Three of these stand between the magnet yoke and the end plate of a small spring-applied brake, on a 57 mm circle, each clamped by an M4 screw through its middle. Between yoke and plate lie a 4.5 mm armature and a 5 mm friction disc of 49 mm diameter, and with the brake shut a gap of 0.2 mm must remain at the yoke; the armature slides along the three pieces in notches 7.1 mm wide and leans on them with 2.1 N m, which may all fall on one. The yoke offers a seat 5.5 mm across and 2 deep round each screw hole, and 60,000 pieces are made a year, for dry running in brake dust.

The length between the clamped faces decides whether the brake works: 0.2 + 4.5 + 5 = 9.7 mm. I turn the piece from free-cutting bar, part it off and grind the end face from the shoulder, to hold that length within hundredths.

The outside is 7 mm, which leaves the armature 0.1 mm of play in its notches and clears the disc by 0.5. If one piece takes all the torque, it sees 2.1 / 0.0285 = 74 N, little for steel of this size.

That force should not reach the screw. A pilot 5.4 mm across and 1.5 long therefore sits in the yoke's seat and locates the piece. It is shorter than the seat is deep, so the shoulder always lands first. The 4.2 mm bore passes the M4 screw and leaves the pilot a wall of 0.6 mm.

The part in build123d (millimetres):

```python
"""Brake collar."""

from build123d import *

BRAKE_GAP = 0.2
ARMATURE_T = 4.5
DISC_T = 5
SPACER_OD = 7
SPACER_ID = 4.2
SPACER_PILOT_D = 5.4
SPACER_PILOT_L = 1.5


def rounded_outline(points, plane=Plane.XY):
    """A closed outline; a third number rounds that corner."""
    with BuildSketch(plane) as sketch:
        Polygon(*[p[:2] for p in points], align=None)
        for u, v, radius in (p for p in points if len(p) == 3):
            fillet(sketch.vertices().sort_by_distance((u, v, 0))[0], radius)
    return sketch.sketch


def half_section(points):
    """Radii and heights, to revolve about z."""
    return rounded_outline(points, Plane.XZ)


SPACER_L = BRAKE_GAP + ARMATURE_T + DISC_T
COLLAR_PILOT = [(SPACER_PILOT_D / 2 - 0.2, SPACER_L + SPACER_PILOT_L), (SPACER_PILOT_D / 2, SPACER_L + SPACER_PILOT_L - 0.2), (SPACER_PILOT_D / 2, SPACER_L), (SPACER_OD / 2, SPACER_L)]

with BuildPart() as collar:
    revolve(half_section([(SPACER_ID / 2, SPACER_L + SPACER_PILOT_L), *COLLAR_PILOT, (SPACER_OD / 2, 0), (SPACER_ID / 2, 0)]), Axis.Z)

result = collar.part
```
